We need the crosswise member that takes an axle's pivot on a 30 t transfer cart. Measure y from the cart's middle line and z from the floor.

- Pivot boss, 120 across, at y 0, z 740. It pushes up with 115 kN.
- Side channels: their webs face you at y ±910, from z 638 to 888. Assume they carry the whole load.
- The deck rests on top, at z 888.
- Some of these also meet lengthwise girders, 160 wide at y ±620, on one flat face.
- Openings for bought edging and grommets: 120 x 60 at y ±625, z 734; 45 across at y 0, z 605; 30 across at y ±815, z 836.
- Outside y ±350 the steering gear sweeps up to z 667.

It works indoors and is painted. 80 a year.

The pivot load sits in the middle of a 1820 span: 115 × 1.82/4 = 52 kNm. One thick plate does this with flat faces for everything that joins it, where the flanges of a built-up beam would be in the way.

I cut it by plasma from 30 mm S355 and drill the two hose holes in a jig. The underside is at z 670, just clear of the steering gear. That leaves 218 of depth, too little beside a 120 boss, so the middle drops to z 560. This belly also takes the 45 hole. It starts to rise at y ±120 and ends at ±240.

Stress is about 160 MPa both at the boss's hole and where the belly ends, so neither place is much stronger than it needs to be. The boss's hole is 121, which lets the boss be lined up before welding.

The part in CadQuery (millimetres):

```python
"""Bay beam, drawn flat: x runs across the cart from its middle line, y is the height above the floor, and z goes through the plate."""

import cadquery as cq

SIDES = (-1, 1)
WIDTH = 2000
DECK_Z = 900
DECK_T = 12
SIDE_Y = WIDTH / 2
TOP_Z = DECK_Z - DECK_T
CHANNEL_W = 90
WEB_Y = SIDE_Y - CHANNEL_W
WHEEL_Y = 625
BAY_T = 30
BAY_Z = 670
BELLY_Z = 560
BELLY_Y = (120, 240)
DROP_Z = 734
CHARGE_Z = 605
CABLE_SLOT = (120, 60)
CHARGE_HOLE = 45
PIVOT_Z = 740
BOSS_D = 120
RAM_Y = 815
HOSE_HOLE = 30
HOSE_Z = 836

half = [(BELLY_Y[0], BELLY_Z), (BELLY_Y[1], BAY_Z), (WEB_Y, BAY_Z), (WEB_Y, TOP_Z)]
beam = (
    cq.Workplane("XY")
    .polyline(half + [(-y, z) for y, z in half[::-1]])
    .close()
    .pushPoints([(0, PIVOT_Z)])
    .circle(BOSS_D / 2 + 0.5)
    .pushPoints([(0, CHARGE_Z)])
    .circle(CHARGE_HOLE / 2)
    .pushPoints([(s * WHEEL_Y, DROP_Z) for s in SIDES])
    .slot2D(*CABLE_SLOT)
    .pushPoints([(s * RAM_Y, HOSE_Z) for s in SIDES])
    .circle(HOSE_HOLE / 2)
    .extrude(BAY_T)
)

result = beam
```
